Inside a servo motor's front shield, a ball bearing has to be drawn firmly into its seat from behind. Datum: the bearing's rear face and the shaft axis.

The outer ring is 40 mm across, and its flat face runs inward to 32.6 mm, where the seal begins. It stands 0.3 mm proud of the shield's boss. Four M4 screws come through the shield from the front, on a 54 mm circle at 45°. They pull with about 2.5 kN each, and their tips end 6 mm behind the datum. The shaft is 27 mm across further back.

The shield's room is 71.3 mm across here. Four cast guides stand in it at 0°, 90°, 180° and 270°, up to 5.7 mm wide, with their inner faces at least 33.1 mm from the axis. The winding starts 12 mm behind the datum. No one can reach the part once the motor is closed. We make 3,000 a year.

With no access from behind, the plate must hold its own threads and find its own position. It is tapped M4 in four places, and four notches, 6.1 mm wide and 32.8 mm from the axis, drop over the guides, so the threads line up with the screws.

The screws pull at a radius of 27 mm and the bearing pushes back at about 18 mm, so the ring is rolled over. The moment is 10 kN × 8.75 mm / 2π = 14 Nm. Across a tapped hole, 6 mm of thickness gives about 165 MPa, which S235 carries; 4 mm would give about 370 MPa and yield. Six millimetres also uses the screws' full reach.

The bore of 34 mm presses on the outer ring only and clears seal and shaft. The outside is 70 mm. A flat outline like this is laser-cut, then drilled, tapped and zinc-plated; a stamping die isn't needed for it.

The model, in build123d:

```python
"""Clamp plate."""

from functools import cache
from math import cos, radians, sin
from build123d import *

DIAGONALS = (45, 135, 225, 315)
CLAMP_CIRCLE = 54
CLAMP_PLATE_D = 70
CLAMP_PLATE_BORE = 34
CLAMP_PLATE_T = 6
NOTCH_R = 32.8
NOTCH_W = 6.1


def polar(r, angle):
    return r * cos(radians(angle)), r * sin(radians(angle))


CLAMP_SCREWS = [polar(CLAMP_CIRCLE / 2, a) for a in DIAGONALS]


@cache
def clamp_plate_outline():
    with BuildSketch() as plate:
        Circle(CLAMP_PLATE_D / 2)
        with PolarLocations(NOTCH_R, 4):
            Rectangle(NOTCH_W, NOTCH_W, align=(Align.MIN, Align.CENTER), mode=Mode.SUBTRACT)
        fillet(plate.vertices(), 0.8)
    return plate.sketch


with BuildPart() as plate:
    with BuildSketch():
        add(clamp_plate_outline())
        Circle(CLAMP_PLATE_BORE / 2, mode=Mode.SUBTRACT)
        with Locations(*CLAMP_SCREWS):
            Circle(4 / 2, mode=Mode.SUBTRACT)
    extrude(amount=CLAMP_PLATE_T)

result = plate.part
```
